A foot stirrup swings on two of these, one on each side of the ankle, 80 a year in all. With the stay's inner face as datum, a flanged plastic bush of 8 mm bore reaches from 0.1 to 4.1 mm, set in a stirrup ear whose skin side is at 6.1; the ear has a pocket 15 mm wide and 2 deep there. The stay is a plate 3 or 4 mm thick with a 6 mm hole, and an M4 button screw comes through it from outside. The stirrup turns freely through some 80 degrees, and at worst one side takes the whole 182 N that the knee drive can put on the ankle. Sweat and shoe dirt get in, and foam covers the skin side.

The pivot has to stand still in the stay while the stirrup turns on it, and nothing may press on the ankle bone. It is a stepped pin, turned from stainless 316. Stainless 303 cuts more easily, but its sulphur lets salty sweat pit it, and a pitted journal wears the bush.

A 5.9 mm spigot centres it in the stay. It is 2.5 mm long, half a millimetre less than the thinner stay, so the M4 screw clamps the plate against the shoulder and not the spigot's end.

The 7.95 mm journal is 4.3 long for a 4 mm bush, which leaves 0.3 of end play. It bears 182 / (7.95 × 4) = 5.7 MPa. The tapped spigot bends under 182 N at 2.1 mm, about 24 MPa.

The head, 14 mm across and 1.5 thick, ends 0.3 mm below the ear's skin side. A slot 1.5 wide and 0.8 deep lets a screwdriver hold the pin while the screw is tightened.

The model, in build123d:

```python
"""Ankle pivot, turned from stainless 316."""

from build123d import *

STAY_T = 3
BUSH_BORE = 8
BUSH_L = 4
PIVOT_SPIGOT, PIVOT_HEAD, PIVOT_SLOT = 6, 14, (1.5, 0.8)
PIVOT_OUTSIDE = [(PIVOT_SPIGOT - 0.1, 0.5 - STAY_T, 0.3), (PIVOT_SPIGOT - 0.1, 0, 0), (BUSH_BORE - 0.05, 0, 0.1), (BUSH_BORE - 0.05, BUSH_L + 0.3, 0),
                 (PIVOT_HEAD, BUSH_L + 0.3, 0), (PIVOT_HEAD, BUSH_L + 1.8, 0.4)]
HANGING = (Align.CENTER, Align.CENTER, Align.MAX)


def half_section(outside, inside=()):
    """The half section of a turned piece, with its chamfers."""
    corners = [*outside, *(inside[::-1] or [(0, outside[-1][1], 0), (0, outside[0][1], 0)])]
    with BuildSketch(Plane.XZ) as section:
        Polygon(*[(d / 2, z) for d, z, _ in corners], align=None)
        for d, z, size in corners:
            if size:
                chamfer(section.vertices().sort_by_distance((d / 2, z, 0))[0], size)
    return section.sketch


with BuildPart() as pivot:
    revolve(half_section(PIVOT_OUTSIDE), Axis.Z)
    with Locations((0, 0, PIVOT_OUTSIDE[-1][1])):  # screwdriver slot
        Box(PIVOT_SLOT[0], 2 * PIVOT_HEAD, PIVOT_SLOT[1], align=HANGING, mode=Mode.SUBTRACT)
    Hole(4 / 2)  # M4

result = pivot.part
```
